An exoskeleton's upper-arm cuff must close on thick and thin arms alike. This is its moving front part, drawn in by a strap. Angles are round the centre of the cuff's front curve, from the direction of the robot's arm link.

- The fixed cuff has a 62 mm inside radius and is 78 mm long. It ends at 22°.
- Hinge axis: along the limb, at 22° and 70 mm radius. The cuff's knuckle is 34.4 mm long with a 0.8 mm nylon washer at each end. Its middle lies 3 mm nearer to the elbow than the cuff's. An M4 × 70 screw with a lock nut squeezes the lot, so that friction holds the wing.
- Swing: 20° inward to a stop on the cuff, and at least 4° outward.
- The forearm cuff has such a wing too, which comes close to this one as the elbow bends. 25 mm must stay free between them for a finger.
- Strap: 40 mm wide and 2 mm thick, round the middle of the cuff's length. It loops through the wing's free end.
- A 6 mm pad is bonded inside, from 36° to 107°. The cuff's own pad, as thick, ends at 21°.
- The limb weighs 2.9 kg here. Skin contact through clothing; 50 a year.

The wing carries on the cuff's curve, so the two shells meet without a step: 62 mm inside radius, from the hinge at 22° round to 138°. A 5 mm wall in printed PA12 gives a little under the strap. Printing also forms hinge eyes, slots and curve in one piece, without a tool.

- Two eyes of 14 mm stand 36 mm apart and take the knuckle with its two washers. Over the eyes the hinge is 64 mm long, which leaves 6 mm of the screw for the lock nut.
- The wing's edge beside the hinge is cut at an angle, so that it lands on the cuff after 20° of closing. Until then the cut leaves a gap of 3 mm on the inside. A pad from 36° leaves 15 mm bare over it, so skin or sleeve can be nipped as the wing closes. The pad's designer is therefore asked to start the wing's pad at 27° before the cuff is worn: that leaves 6 mm bare, and at the stop the pads just clear each other. The wing's inside begins at 25°, so it backs the longer pad right to its end.
- The strap slot is 42 × 7 mm at 114°. The bar left beyond it is about 22 mm wide and takes the strap's loop.
- A 40 × 16 mm window and a narrow slit lighten the curve.
- The free corners are rounded by 9 mm.
- The wing is 64 mm long: it stops 10 mm short of the cuff's end toward the shoulder and 4 mm short toward the elbow. Cut back like this, it leaves the finger its 25 mm beside the forearm's wing.
- Behind the hinge lies a raised leaf with two holes. They are spare: nothing is fixed there.

The part in CadQuery (millimetres):

```python
"""Upper wing. X runs along the limb toward the elbow, with the fixed cuff from 168 to 246; Y points to the front, and Z to the robot's arm link. The centre of the front curve lies at Y -3, Z -103."""

import math
import cadquery as cq

EAST = (1, 0, 0)
CLEAR = {2: 2.4, 2.5: 2.9, 3: 3.4, 4: 4.5, 5: 5.5, 6: 6.6}  # ISO 273 medium


def polar(radius, angle, about=(0, 0)):
    return about[0] + radius * math.cos(math.radians(angle)), about[1] + radius * math.sin(math.radians(angle))


UPPER_CUFF = dict(x=(168, 246), wing=(178, 242), wall=5, radius=62, front=(-3, -103), wrap=(138, 128), windows=(72, 52), slits=(55, 70))
HINGE_AT, HINGE_OUT, HINGE_D, HINGE_L, HINGE_EAR, HINGE_PLAY = 22, 3, 11, 64, 14, 0.3  # the hinge's angle, its axis outside the wall, the eyes' diameter, the length over both eyes and of one, and the play round them
WING = (-20, 4)  # shut on its stop, and open as far as the closed strap lets it
WINDOW_W, SLIT_W, CUFF_HOLE = 16, 3, 3.4
LEAF_ANGLES, LEAF_W, LEAF_RISE, LEAF_HOLES = (35, 45), 44, 2, (-14, 14)  # the raised leaf behind each wing's hinge
STRAP_W = 40
STRAP_SLOT = 7
CUFF_R = 9


def rod(at, d, length):
    return cq.Workplane("YZ", origin=at).circle(d / 2).extrude(length)


def sector(centre, radius, angles, x):
    a, b = angles
    return (
        cq.Workplane("YZ", origin=(x[0], 0, 0))
        .moveTo(*centre)
        .lineTo(*polar(radius, a, centre))
        .threePointArc(polar(radius, (a + b) / 2, centre), polar(radius, b, centre))
        .close()
        .extrude(x[1] - x[0])
    )


def lobe(plane, first, second):
    """The outline of a belt round two circles (centre, radius)."""
    (a, ra), (b, rb) = first, second
    way, lean = math.degrees(math.atan2(b[1] - a[1], b[0] - a[0])), math.degrees(math.acos((ra - rb) / math.dist(a, b)))
    return (
        plane.moveTo(*polar(ra, way + lean, a))
        .threePointArc(polar(ra, way + 180, a), polar(ra, way - lean, a))
        .lineTo(*polar(rb, way - lean, b))
        .threePointArc(polar(rb, way, b), polar(rb, way + lean, b))
        .close()
    )


def wing_point(cuff, radius, angle):
    y, z = cuff["front"]
    return y + radius * math.sin(math.radians(angle)), z + radius * math.cos(math.radians(angle))


def wing_band(cuff, x, inner, outer, first, last):
    middle = (first + last) / 2
    return (
        cq.Workplane("YZ", origin=(x[0], 0, 0))
        .moveTo(*wing_point(cuff, inner, first))
        .threePointArc(wing_point(cuff, inner, middle), wing_point(cuff, inner, last))
        .lineTo(*wing_point(cuff, outer, last))
        .threePointArc(wing_point(cuff, outer, middle), wing_point(cuff, outer, first))
        .close()
        .extrude(x[1] - x[0])
    )


def wing_plane(cuff, radius, angle):
    t = math.radians(angle)
    origin = (sum(cuff["x"]) / 2, *wing_point(cuff, radius, angle))
    return cq.Workplane(cq.Plane(origin=origin, xDir=EAST, normal=(0, math.sin(t), math.cos(t))))


def wing_slot(cuff, angle, along, across, radii):
    return wing_plane(cuff, radii[0], angle).rect(along, across).extrude(radii[1] - radii[0])


def hinge_of(cuff):
    """Where the front wing's hinge pin begins."""
    return (sum(cuff["wing"]) - HINGE_L) / 2, *wing_point(cuff, cuff["radius"] + cuff["wall"] + HINGE_OUT, HINGE_AT)


def knuckle(cuff, along):
    """An eye round the hinge pin, on a web that runs out into the band toward the tip."""
    x, *centre = hinge_of(cuff)
    foot = wing_point(cuff, cuff["radius"] + cuff["wall"] - 2, HINGE_AT + 11)
    return lobe(cq.Workplane("YZ", origin=(x + along, 0, 0)), (centre, HINGE_D / 2), (foot, 1.5)).extrude(HINGE_EAR)


def wing_openings(cuff):
    inner, outer = cuff["radius"], cuff["radius"] + cuff["wall"]
    strap_angle = cuff["wrap"][0] - math.degrees(26 / inner)
    strap = wing_slot(cuff, strap_angle, STRAP_W + 2, STRAP_SLOT, (inner - 2, outer + 2))
    vents = [(cuff["windows"][0], WINDOW_W), (cuff["slits"][0], SLIT_W)]
    return [strap, *[wing_slot(cuff, angle, STRAP_W, width, (inner - 3, outer + 2)) for angle, width in vents]]


def wing_holes(cuff, angle, offsets):
    return (
        wing_plane(cuff, cuff["radius"] - 1, angle)
        .pushPoints([(x, 0) for x in offsets])
        .circle(CUFF_HOLE / 2)
        .extrude(cuff["wall"] + LEAF_RISE + 2)
    )


def tip_corners(shell, cuff):
    return (
        shell.edges()
        .filter(lambda e: e.geomType() == "LINE" and abs(e.Length() - cuff["wall"]) < 0.01)
        .sort(lambda e: e.Center().z)[:2]
    )


cuff = UPPER_CUFF

inner, (x, y, z), (start, end) = cuff["radius"], hinge_of(cuff), cuff["wing"]
wing = wing_band(cuff, (start, end), inner, inner + cuff["wall"], HINGE_AT, cuff["wrap"][0])
wing = tip_corners(wing, cuff).fillet(CUFF_R)
wing = wing.cut(rod((start, y, z), HINGE_D + 2 * HINGE_PLAY, end - start))
for along in (0, HINGE_L - HINGE_EAR):
    wing = wing.union(knuckle(cuff, along))

swing = sector((y, z), 20, (180, 270 - HINGE_AT - WING[0]), (start, end))
wing = wing.cut(swing.cut(rod((start, y, z), HINGE_D + HINGE_PLAY, end - start)))  # shuts on the root here

middle = sum(cuff["x"]) / 2
leaf = wing_band(cuff, (middle - LEAF_W / 2, middle + LEAF_W / 2), inner + 1, inner + cuff["wall"] + LEAF_RISE, *LEAF_ANGLES)
wing = wing.union(leaf)

for opening in wing_openings(cuff):
    wing = wing.cut(opening)
wing = wing.cut(wing_holes(cuff, sum(LEAF_ANGLES) / 2, LEAF_HOLES))
wing = wing.cut(rod((x, y, z), CLEAR[4], HINGE_L))

result = wing
```
